An optical encoder needs its LED held at the focus of a lens, so that parallel light falls on the code disc. The holder is bonded into an 11.6 mm round socket, 4 mm deep; from the socket's floor, the code disc's face lies at 13.3 mm, and a turning hub comes within 7 mm of the lens axis beyond the socket. The LED is 3 mm across with a 3.8 mm flange that bears at floor level from below, and its window ends 3 mm above the floor; a well in the socket's floor, 7.6 mm across and 4 mm deep, takes the flange and the leads; the lens is 8 mm across and 2.6 mm thick, with its flat face toward the LED and a back focus of 6.6 mm. It works at about 90 °C, in 20,000 encoders a year.

The LED's window ends at 3 mm and the lens needs 6.6 mm more, so the lens must seat 9.6 mm above the floor. One moulded cup fixes that distance without adjustment. Glass-filled PBT holds its size at 90 °C.

The cup is 11 mm tall. Its floor is 1.8 mm thick, with a hole just over 3.1 mm for the LED, and the lens drops onto a ledge inside the mouth. The lens's top comes to 12.2 mm, 1.1 mm short of the code disc.

Outside it measures 11.54 mm at the base, which leaves 0.06 mm for adhesive in the socket and clears the hub. A 0.5 mm lead-in starts it, and the side tapers by 0.6° to leave the mould.

The gate sits on a flat set back 0.6 mm, so its trimmed stub cannot touch the socket and tilt the optics.

The part in CadQuery (millimetres):

```python
"""Optics carrier. A cup that holds the LED in its floor, at the focus of the lens in its mouth; it is gated on a flat."""

from math import radians, tan
import cadquery as cq

LEAD_IN = 0.5
EDGE_BREAK = 0.3                 # bevel at the foot of the gate's flat
LENS_D = 8
LENS_Z = -171.6
CARRIER_Z = -162
CARRIER_END = -173
CARRIER_T = 1.8
SOCKET_D = 11.6
GATE_FLAT = 0.6                  # keeps the gate's vestige on the optics carrier clear of the socket


def slope(angle, length):
    return tan(radians(angle)) * abs(length)


def section(points):
    """Half a section through the axis, for a revolve."""
    return cq.Workplane("XZ").polyline(points).close()


CARRIER_R, CARRIER_H = SOCKET_D / 2 - 0.03, CARRIER_Z - CARRIER_END
CARRIER_BORE = [(LENS_D / 2 + 0.3, CARRIER_H), (LENS_D / 2 + 0.05, CARRIER_H - 0.3), (LENS_D / 2 + 0.03, CARRIER_Z - LENS_Z), (LENS_D / 2 - 0.4, CARRIER_Z - LENS_Z),
                (LENS_D / 2 - 0.5, CARRIER_T), (1.58, CARRIER_T), (1.55, 0)]

taper, flat = slope(0.6, CARRIER_H), CARRIER_R - GATE_FLAT
carrier = (
    section([(CARRIER_R - LEAD_IN, 0), (CARRIER_R, LEAD_IN), (CARRIER_R - taper, CARRIER_H), *CARRIER_BORE])
    .revolve(360, (0, 0), (0, 1))
    .edges("%CIRCLE").edges(cq.selectors.RadiusNthSelector(2)).fillet(0.8)  # rim of the cup's floor
)
gate = section([(flat - EDGE_BREAK, 0), (flat, LEAD_IN), (flat - taper, CARRIER_H), (SOCKET_D, CARRIER_H), (SOCKET_D, 0)]).extrude(CARRIER_R, both=True)

result = carrier.cut(gate)
```
